- Passes the drive from a motor's chain to two wheel chains, on one side of a combat robot.
- Datum: inboard face of the inner bearing; distances run outboard.
- Inner bearing 15 × 32 × 9 from 0 to 9, outer bearing the same from 190 to 199.
- Driven sprocket from -28 to -8, bore 15, two keys 5 × 5 × 18. Its chain runs at -21.
- Twin pinion from 17 to 49, bore 15, one key 5 × 5 × 28.
- Spacers of 8 mm fill the gaps beside the inner bearing.
- Torque: 44 N m with the motor stalled. The motor chain then pulls 1.25 kN forward. One wheel chain may have to take it all: 2.2 kN, rearward at 23 or forward at 40.
- The bearings sit in welded walls, whose distance varies a little.
- Four a year; pinion, bearing and sprocket must all go on from the inboard end.

Everything slides on from one end, so the shaft needs one shoulder and one clamp. I start from 20 mm bright 42CrMo4 bar and turn only its ends. The inboard 15 mm length stops at a shoulder 49 mm out. Pinion, spacers, bearing and sprocket stack against it.

The shaft ends 0.5 mm inside the sprocket. An M5 screw and washer there clamp the whole stack, and so fix the shaft endwise at the inner bearing.

The outer journal is 14.99 mm and slides in its bearing. Its shoulder stops 1 mm short, which takes up the scatter of the welded walls.

The overhung sprocket bends the shaft by 1.25 kN × 25.5 mm = 32 N m at the inner bearing. If the rear wheel chain takes everything, bending grows to about 65 N m under the pinion, or roughly 250 MPa with the keyway cut; hence the alloy steel. Under the sprocket, two opposite keyways leave about 86 MPa in shear.

The model, in FreeCAD:

```python
"""Countershaft. Drawn along z at its distance from the robot's centre plane, outboard upward; the brief's datum lies at z = 192. The end screw clamps the inner bearing; the outer journal floats in its bearing."""

import FreeCAD as App
import Part
from FreeCAD import Vector

PITCH = {3: 0.5, 4: 0.7, 5: 0.8, 6: 1, 8: 1.25, 10: 1.5, 12: 1.75}
EDGE = 0.5  # lead-in chamfer
SLIP = 0.04
INNER_Y, OUTER_Y = 195, 396  # inside faces of the walls
# w, h, length, shaft, hub: DIN 6885 A, with the depths of both keyways
PINION_KEY = (5, 5, 28, 3, 2.3)
SPROCKET_KEY = (5, 5, 18, 3, 2.3)
SMALL_BEARING = (15, 32, 9)  # 6002-2RS
HOUSING_T = 8
HOUSING_L = 14
COUNTER_D, COUNTER_BODY, COUNTER_FROM, COUNTER_SHOULDER, COUNTER_FLOAT = 15, 20, 164, 241, 1
COUNTER_SPACER_L = 8
INNER_BEARING_Y = INNER_Y - HOUSING_T + HOUSING_L - SMALL_BEARING[2]
OUTER_BEARING_Y = OUTER_Y - HOUSING_L
PINION_Y = INNER_BEARING_Y + SMALL_BEARING[2] + COUNTER_SPACER_L
COUNTER_HUB_L = INNER_BEARING_Y - COUNTER_SPACER_L - COUNTER_FROM
SPROCKET_KEY_Y, PINION_KEY_Y = COUNTER_FROM + COUNTER_HUB_L / 2 + 1, (PINION_Y + COUNTER_SHOULDER) / 2


def half_section(*corners):
    """A face to revolve about z, through corners (diameter, z) or (diameter, z, chamfer)."""
    points, flat = [], [Vector(c[0] / 2, 0, c[1]) for c in corners]
    for k, corner in enumerate(corners):
        here = flat[k]
        if len(corner) > 2:
            for other in (flat[k - 1], flat[(k + 1) % len(flat)]):
                points.append(here + (other - here).normalize() * corner[2])
        else:
            points.append(here)
    return Part.Face(Part.makePolygon(points + [points[0]]))


def holes(shape, d, depth, places):
    """Holes into the shape from each place (point, direction)."""
    for point, way in places:
        shape = shape.cut(Part.makeCylinder(d / 2, depth, point, way))
    return shape


def pilot_depth(size, depth):
    return depth + 3 * PITCH[size]


def blind_threads(shape, size, depth, places):
    shape = holes(shape, size, depth, places)
    return holes(shape, size - PITCH[size], pilot_depth(size, depth), places)


def shaft_keyway(shape, key, d, z, way=1):
    w, h, length, depth, hub = key
    x, r, half = way * (d / 2 - depth), w / 2, (length - w) / 2
    a, b = Vector(x, -r, z - half), Vector(x, -r, z + half)
    c, e = Vector(x, r, z + half), Vector(x, r, z - half)
    seat = Part.Wire([
        Part.LineSegment(a, b).toShape(),
        Part.Arc(b, Vector(x, 0, z + length / 2), c).toShape(),
        Part.LineSegment(c, e).toShape(),
        Part.Arc(e, Vector(x, 0, z - length / 2), a).toShape(),
    ])
    # runs 1 mm clear of the shaft's surface
    return shape.cut(Part.Face(seat).extrude(Vector(way * (depth + 1), 0, 0)))


COUNTER_THREAD = 13

start, shoulder, end = COUNTER_FROM + 0.5, OUTER_BEARING_Y - COUNTER_FLOAT, OUTER_BEARING_Y + SMALL_BEARING[2]
journal = COUNTER_D - SLIP / 4
section = half_section((0, start), (COUNTER_D, start, EDGE), (COUNTER_D, COUNTER_SHOULDER), (COUNTER_BODY, COUNTER_SHOULDER, EDGE),
                       (COUNTER_BODY, shoulder, EDGE), (journal, shoulder), (journal, end, EDGE), (0, end))
shaft = section.revolve(Vector(0, 0, 0), Vector(0, 0, 1), 360)
shaft = shaft_keyway(shaft, PINION_KEY, COUNTER_D, PINION_KEY_Y)
for way in (-1, 1):
    shaft = shaft_keyway(shaft, SPROCKET_KEY, COUNTER_D, SPROCKET_KEY_Y, way)
shaft = blind_threads(shaft, 5, COUNTER_THREAD, [(Vector(0, 0, start), Vector(0, 0, 1))])

result = shaft
Part.show(result)
```
